- Ties the two side plates of a spring mechanism together at the rear, and passes the mechanism's thrust into the case's back wall.
- Datum: the middle between the plates, at the height of the wall's holes, on the wall's inner face.
- Plates: inner faces 100 mm apart, 5 mm thick. Each has two 9 mm holes for M8 x 20 screws, 11 mm above and below the datum and 11 mm in front of the wall.
- Back wall: 2.5 mm sheet with two 11 mm holes, 24 mm to the left and right, for M10 x 25 screws from behind with 2.2 mm lock washers.
- Load: 2.3 kN upward while the breaker is closed, an estimated 5 kN as a latch lands.
- Indoor use. Quantity: 2,000 a year.

The thrust runs in the plane of the wall, so the bar lies flat against it and is clamped there by two M10 screws. A plain 20 x 40 mm bright flat bar in S235 does this with sawing, facing, drilling and tapping only.

Its ends are faced to 100 mm, because this length sets the distance between the plates.

The M10 threads run through the full 20 mm, twice their diameter. Each end has two M8 threads 18 mm deep, of which the screws use 15.

The M8 drillings end 28 mm from the middle, and the M10 holes reach out to 29 mm, so they would meet at the same height. Set 11 mm above and below, they pass with about 3.7 mm of steel between them. The 40 mm height gives room for that.

CAD program (CadQuery, mm):

```python
"""Back bar. It leads the thrust of cam and trip latch into the plane of the case's back wall, and so to the main shaft's bearings.
The origin is the bar's middle, 10 mm in front of the wall's inner face; y points to the wall and z up."""

import cadquery as cq

BOTH = (-1, 1)


def rel(point, origin):
    return point[0] - origin[0], point[1] - origin[1]


PITCH = {3: 0.5, 4: 0.7, 5: 0.8, 6: 1, 8: 1.25, 10: 1.5, 12: 1.75, 16: 2}  # ISO 261, coarse
BOX_D = 165
SHEET = 2.5
MECH_X = 50  # inner faces of its two plates
BACK_BAR_T, BACK_BAR_H, BACK_BAR_THREAD = 20, 40, 18
BACK_BAR = (BOX_D - SHEET - BACK_BAR_T / 2, 342)
BACK_BAR_SCREWS, BACK_SCREW_XS = [(BACK_BAR[0] - 1, BACK_BAR[1] + s * 11) for s in BOTH], (-24, 24)


def core_size(m):
    return round(m - PITCH[m] + 0.01, 1)


def blind_thread(m, depth, mouths):
    """Tapped holes, drilled three pitches deeper than their thread."""
    core = mouths.circle(core_size(m) / 2).extrude(depth + 3 * PITCH[m] if depth > 0 else depth - 3 * PITCH[m])
    return core.union(mouths.circle(m / 2).extrude(depth, combine=False))


bar = (
    cq.Workplane("XY")
    .box(2 * MECH_X, BACK_BAR_T, BACK_BAR_H)
    .cut(cq.Workplane("XZ").pushPoints([(x, 0) for x in BACK_SCREW_XS]).circle(10 / 2).extrude(BACK_BAR_T, both=True))
)
for s in BOTH:
    for place in BACK_BAR_SCREWS:
        mouth = cq.Workplane("YZ", origin=(s * MECH_X, *rel(place, BACK_BAR)))
        bar = bar.cut(blind_thread(8, -s * BACK_BAR_THREAD, mouth))

result = bar
```
